Please design the upright of a robot's pedestal. It stands between two horizontal steel plates and is welded to both.

Measured from the top of the floor plate, the upper plate's underside is at 410 mm. The floor plate is 710 mm square; its anchors' nuts lie 322 mm from the centre lines and need room for a spanner. The upper plate is a 566 mm disc, and the robot's three M16 bolts pass through it at 260 mm radius, with their ends flush below. Both plates have a 200 mm hole in the middle, which must stay open. Gussets 12 mm thick and 100 mm high will be welded against the upright at both ends.

An emergency stop tilts it with 7.7 kN m from any direction. It is painted after welding and works in a dusty booth that gets hosed down. Quantity: small lots, made by the plant's builder.

A closed section suits a moment that can come from any side. Square tube also gives the gussets flat faces to stand on, which round tube doesn't. I use stock S235 box section, sawn to 410 mm: two cuts and no other machining.

The size is 300 × 300 × 6 mm. Its section modulus is about (300⁴ − 288⁴) / (6 × 300) = 678,000 mm³, so 7.7 kN m square to a side gives 11 MPa. Toward a corner the modulus is √2 times smaller, which makes it 16 MPa; S235 yields at 235 MPa. Strength alone would allow a smaller tube. The width is there for the plates: the robot's bolt in line with a side stands 260 − 150 = 110 mm outside the column, and a 200 mm tube would make that 160 mm and bend the upper plate harder.

Inside, 288 mm clears the 200 mm holes. Outside, 172 mm remains between the column's face and the anchors' centre line for a spanner. The corners have the 12 mm radius of the stock tube.

The model, in CadQuery:

```python
"""Column."""

import cadquery as cq

PEDESTAL = 445
FLOOR_T = 15
COLUMN_SIDE, COLUMN_R = 300, 12
COLUMN_WALL = 6
TOP_T = 20
COLUMN_LENGTH = PEDESTAL - FLOOR_T - TOP_T


def make_column():
    inner_side = COLUMN_SIDE - 2 * COLUMN_WALL
    bore = (
        cq.Workplane("XY")
        .rect(inner_side, inner_side)
        .extrude(COLUMN_LENGTH)
        .edges("|Z")
        .fillet(COLUMN_R - COLUMN_WALL)
    )
    return (
        cq.Workplane("XY")
        .rect(COLUMN_SIDE, COLUMN_SIDE)
        .extrude(COLUMN_LENGTH)
        .edges("|Z")
        .fillet(COLUMN_R)
        .cut(bore)
    )


result = make_column()
```
